This is the magnet body of a spring-applied holding brake inside a servo motor. Its coil pulls an armature back against six springs.

Datum: the pole face, z to the rear; angles are seen from the rear, from the right-hand side.
- Armature: 65 across, bore 19, 0.2 in front of the face.
- Springs: 4.7 across, 34 N each at a length of 12.2, pressing on the armature.
- Coil: 35.2 bore, 50.8 outside, 16 long, potted 1.6 thick in front; wires leave at 90°.
- Three spacers, bore 3.3, on a 58.5 circle at 105°, 225° and 345°, hold a plate in front.
- Housing: seat at z = 23, register 66.2, 4.5 holes on the same circle at 15°, 135° and 255°.
- Rear bearing: 32 across, floating from z = 23.5; leave it 0.5 more.
- Shaft: 17.8.

The brake passes 3.4 N·m to the housing. Dry, up to 120 °C. 20,000 a year.

The body is a magnetic circuit first: iron inside, outside and behind the coil. It is pressed and sintered as a ring, 66 outside, 19 bore and 23 long, with a coil pocket from 35 to 51, 18 deep. That leaves a 5 mm back and an inner pole of π/4 × (35² - 19²) = 680 mm². I estimate a hot pull of 360 N against the springs' 204 N, to be tested.

The outer wall is 7.5 thick, and springs and screws sit in its middle, on the 58.5 circle. Six spring pockets, 5 across and 12 deep, keep 1.25 mm of wall on each side. Three M3 threads open to the front under the spacers, and three M4 threads to the rear for the housing.

A slot 3.4 wide and 8 deep lets the wires out at 90°. A recess 33 across and 0.5 deep gives the rear bearing its room. The pole face is ground, because the gap starts there.

The part in FreeCAD (millimetres):

```python
"""Brake body."""

import math
import FreeCAD as App
import Part
from FreeCAD import Vector

PITCH = {3: 0.5, 4: 0.7}  # ISO metric coarse
REAR_BEARING = (15, 32, 9, 20.4)
BRAKE_D = 66
BRAKE_BORE = 19
BRAKE_BODY_L = 23
BRAKE_RECESS = (REAR_BEARING[1] + 1, 0.5)  # across, deep: room in its back for the rear bearing to float
BRAKE_PCD = 58.5
BRAKE_THREAD = 9
BRAKE_MOUNT_ANGLE = 15
COLLAR_ANGLE = BRAKE_MOUNT_ANGLE + 90
SPRING_ANGLES = [BRAKE_MOUNT_ANGLE + a + 120 * k for k in range(3) for a in (30, 60)]
COIL_POCKET = (35, 51, 18)  # inside, outside, depth
LEAD_SLOT_W = 3.4
LEAD_SLOT_DEPTH = 8
SPRING_POCKET_D = 5
SPRING_POCKET_DEPTH = 12
COLLAR_THREAD = 9


def tan(degrees):
    return math.tan(math.radians(degrees))


def polar(radius, degrees):
    return radius * math.cos(math.radians(degrees)), radius * math.sin(math.radians(degrees))


def ring_of(radius, count, start):
    return [polar(radius, start + k * 360 / count) for k in range(count)]


def drilled_depth(d, thread):
    return thread + 3 * PITCH[d]


def tapped_hole(d, thread):
    """A blind thread from z = 0 down, with its tap drill's hole and point."""
    core, depth = (d - PITCH[d]) / 2, drilled_depth(d, thread)
    point = core * tan(31)
    hole = Part.makeCylinder(d / 2, thread, Vector(0, 0, -thread))
    drill = Part.makeCylinder(core, depth - thread, Vector(0, 0, -depth))
    tip = Part.makeCone(0, core, point, Vector(0, 0, -depth - point))
    return hole.multiFuse([drill, tip]).removeSplitter()


def cone(d, z_from, z_to, draft):
    """A round boss or core, d across at z_from, that narrows toward z_to."""
    length = abs(z_to - z_from)
    return Part.makeCone(d / 2, d / 2 - length * tan(draft), length, Vector(0, 0, z_from), Vector(0, 0, z_to - z_from))


def ring(bore, outside, length):
    return Part.makeCylinder(outside / 2, length).cut(Part.makeCylinder(bore / 2, length))


def brake_body_blank():
    """As it is pressed from iron powder; the pole face is z = 0."""
    body = ring(BRAKE_BORE, BRAKE_D, BRAKE_BODY_L)
    body = body.cut(ring(*COIL_POCKET))
    return body.cut(cone(BRAKE_RECESS[0], BRAKE_BODY_L, BRAKE_BODY_L - BRAKE_RECESS[1], 10))


body = brake_body_blank()

for x, y in [polar(BRAKE_PCD / 2, a) for a in SPRING_ANGLES]:
    body = body.cut(Part.makeCylinder(SPRING_POCKET_D / 2, SPRING_POCKET_DEPTH, Vector(x, y, 0)))

collar_hole = tapped_hole(3, COLLAR_THREAD).rotated(Vector(0, 0, 0), Vector(1, 0, 0), 180)
for x, y in ring_of(BRAKE_PCD / 2, 3, COLLAR_ANGLE):
    body = body.cut(collar_hole.translated(Vector(x, y, 0)))

mount_hole = tapped_hole(4, BRAKE_THREAD)
for x, y in ring_of(BRAKE_PCD / 2, 3, BRAKE_MOUNT_ANGLE):
    body = body.cut(mount_hole.translated(Vector(x, y, BRAKE_BODY_L)))

lead_slot = Part.makeBox(LEAD_SLOT_W, BRAKE_D / 4, LEAD_SLOT_DEPTH, Vector(-LEAD_SLOT_W / 2, COIL_POCKET[1] / 2 - 1, 0))
body = body.cut(lead_slot)

result = body.removeSplitter()
Part.show(result)
```
